Carries the magnet that an encoder chip reads at the end of a motor's shaft.

- Datum: the shaft's end face, on its axis.
- Shaft: steel, 9 mm across, with a recess 6.05 mm wide and 1.5 mm deep in its end.
- Magnet: a disc, 6 mm across and 2.5 mm thick, magnetised across its diameter. Its outer face must lie 5 mm from the datum, centred on the axis.
- Steel close behind the magnet would short its field, so keep the two apart.
- Speed: 5,000 rpm.
- Temperature: up to 125 °C, enclosed and dry.
- The holder should stay within the shaft's 9 mm.
- One per motor, 600 motors a year.

The holder has to keep steel away from the magnet, so it must not be magnetic itself. Brass meets that, stands 125 °C and turns quickly from bar, all in one chucking apart from the parted end.

A spigot of 6 mm enters the shaft's recess with 0.05 mm of play. It is 1.3 mm long, shorter than the recess is deep, so the holder seats on its shoulder and the height is sure. A 0.3 mm chamfer leads it in.

The body is 9 mm across, like the shaft, and 4 mm long. A pocket 6.05 mm wide and 1.5 mm deep takes the magnet, which stands 1 mm proud; its face is then 5 mm from the shaft's end. Its back is 2.5 mm from that end, with brass between. Both joints are bonded, which is enough for so light a part at 5,000 rpm.

CAD program (OpenSCAD, mm):

```openscad
// Magnet holder. z = 0 bears on the shaft's end.

$fn = 96;
eps = 0.01;

TAIL_D = 9;
TARGET_D = 6;
TARGET_SEAT = 6.05;
TARGET_SUNK = 1.5;
// brass, so that the steel shaft doesn't short the magnet's field
HOLDER_L = 4;
HOLDER_SPIGOT_L = 1.3;

module blind_hole(d, depth) {
    translate([0, 0, -depth])
        cylinder(d = d, h = depth + eps);
}

// The solid turned from (diameter, z) corners.
module turned(points) {
    rotate_extrude()
        polygon([for (p = points) [p[0] / 2, p[1]]]);
}

holder_profile = [
    [TARGET_D - 0.6, -HOLDER_SPIGOT_L],
    [TARGET_D, 0.3 - HOLDER_SPIGOT_L],
    [TARGET_D, 0],
    [TAIL_D, 0],
    [TAIL_D, HOLDER_L]
];

difference() {
    turned(concat([[0, -HOLDER_SPIGOT_L]], holder_profile, [[0, HOLDER_L]]));
    translate([0, 0, HOLDER_L])
        blind_hole(TARGET_SEAT, TARGET_SUNK);
}
```
